A flapping micro aircraft has a crankshaft of 0.5 mm steel wire that turns at 1,800 rpm in two plastic posts, and each post needs a bearing for it. The post is 1.1 mm thick and 2.2 mm wide, with a 1.3 mm hole through it. Measured from the post's outer face, the wire's first bend starts 0.8 mm outward; on the inner face a 1.6 mm wheel hub runs with 0.1 mm of end play. At assembly a knurled stretch of the wire, 0.53 mm over its crests, passes through one bearing. The radial load is about 0.6 N in flight and 1.3 N in a jam. The air is dry, with only a trace of oil, and 40 are needed a year.

The bearing has to run almost dry and stay put in a thin post. I turn it from acetal, which slides well on steel.

- **Bore:** 0.55 mm. This gives 0.05 mm of play on the wire and lets the 0.53 mm crests through. Both ends have a 0.1 mm lead-in.
- **Body:** 1.32 mm, knurled and pressed into the 1.3 mm hole, since glue could creep into the bore. It is 1.1 mm long, so it ends flush inside and the wheel hub keeps its end play.
- **Flange:** 1.7 mm across and 0.4 mm thick. It stops the press at the right depth, lengthens the bearing to 1.5 mm, and stays 0.4 mm clear of the bend.

Less the lead-ins, the pressure in flight is 0.6 N / (0.5 × 1.3 mm) = 0.9 MPa at 0.05 m/s, which is modest for acetal.

The part in CadQuery (millimetres):

```python
"""Bush."""

import cadquery as cq

ROD_BORE = 0.55
KNURL_GRIP = 0.02  # a turned plastic spigot is knurled and pressed in; the knurl is not drawn
LEAD_IN = 0.1  # on the body's inner end and on both ends of the bore
POST_T = 1.1
BUSH_SEAT_D = 1.3
BUSH_D = BUSH_SEAT_D + KNURL_GRIP
BUSH_FLANGE_D = 1.7
BUSH_FLANGE_T = 0.4

length = POST_T
flange_t = BUSH_FLANGE_T

bush = (
    cq.Workplane("XY")
    .circle(BUSH_D / 2)
    .extrude(-length)
    .faces("<Z")
    .edges()
    .chamfer(LEAD_IN)
    .faces(">Z")
    .workplane()
    .circle(BUSH_FLANGE_D / 2)
    .extrude(flange_t)
    .faces(">Z")
    .workplane()
    .hole(ROD_BORE)
    .edges("%CIRCLE")
    .edges(cq.selectors.RadiusNthSelector(0))
    .chamfer(LEAD_IN)
)

result = bush
```
